**Link between a gear motor and an open chip auger**

- Datum: the auger's axis, and z = 0 on the outer face of the trough's rear wall, positive into the trough.
- Motor shaft: 20 mm, ending at z = 44, with an upright 6.2 cross hole at z = 28, reached from above.
- Auger: a coil of 12 mm round bar, 62 inside, pitch 84. It starts at z = 212 and has no core of its own.
- The coil pushes chips toward the motor, up a ramp and into a spout. The ramp's underside starts 45 below the axis at z = 195 and ends 23 below it at z = 145; it is 2 mm sheet, so its upper edge ends 21 below. The spout's mouth follows, to z = 45.
- Torque 35 N m, 60 at peak, at 20 rpm.
- Always wet with coolant.
- Two augers in each machine, 400 machines a year: 800 hubs.

Between motor and coil lies the spout, and chips must fall past the hub there. So the hub has two diameters.

- **Shank:** 32 mm across, it passes 23 - 16 = 7 mm above the spout's rim and 21 - 16 = 5 mm above the ramp's upper edge. At the coil's inside diameter it would strike the ramp.
- **Plug:** 61.8 mm across and 60 long, it fits inside the coil with 0.1 mm all round. It begins at z = 204, before the ramp, and backs 52 mm of the coil, or 0.6 of a turn, for welding.
- **Front cone:** it leads oncoming chips outward round the plug.
- **Drive:** an M6 cross screw takes torque and pull, and frees the auger when it is removed. At 60 N m each wall of the hole carries about 60 / 0.024 = 2.5 kN. On the thinner wall, 4 mm under the sunk head, that is 2,500 / (6 x 4) = 104 MPa, under half the yield of mild steel, which leaves room for the pull.

It is turned from bar in S235, which welds readily to the coil. Both are galvanised together afterwards, so the weld is protected too. The zinc narrows the bore and fills the M6 thread, so the bore is then reamed to 20 again and the thread recut; otherwise neither shaft nor screw would go in.

The model, in OpenSCAD:

```openscad
// Auger hub. Z runs along its axis into the trough, from the wall's outer face; +Y is up.

$fn = 96;
eps = 0.01;

CLEARANCE_6 = 6.6;

AUGER_BAR = 12;
AUGER_COIL = 74;
AUGER_START = 212;
// the hub's shank passes over the spout; the coil is welded to its plug
AUGER_SHANK = 32;
AUGER_PLUG = [AUGER_START - 8, AUGER_START + 52];

// An upright cylinder, along Y from a to b, at z on the hub's axis.
module rod_y(a, b, d, z) {
    translate([0, a, z])
        rotate([-90, 0, 0])
            cylinder(h = b - a, d = d);
}

module auger_hub() {
    shank = AUGER_SHANK / 2;
    plug = (AUGER_COIL - AUGER_BAR) / 2 - 0.1;
    back = AUGER_PLUG[0];
    front = AUGER_PLUG[1];

    difference() {
        rotate_extrude()
            polygon([
                [0, 12], [shank, 12], [shank, back - 10], [plug, back],
                [plug, front], [8, front + 20], [0, front + 20]
            ]);

        translate([0, 0, 12 - eps])
            cylinder(h = 46 - 12 + eps, d = 20);

        rod_y(-AUGER_COIL, 0, 6, 28);
        rod_y(0, shank, CLEARANCE_6, 28);
        rod_y(shank - 2, AUGER_COIL, 11, 28);
    }
}

auger_hub();
```
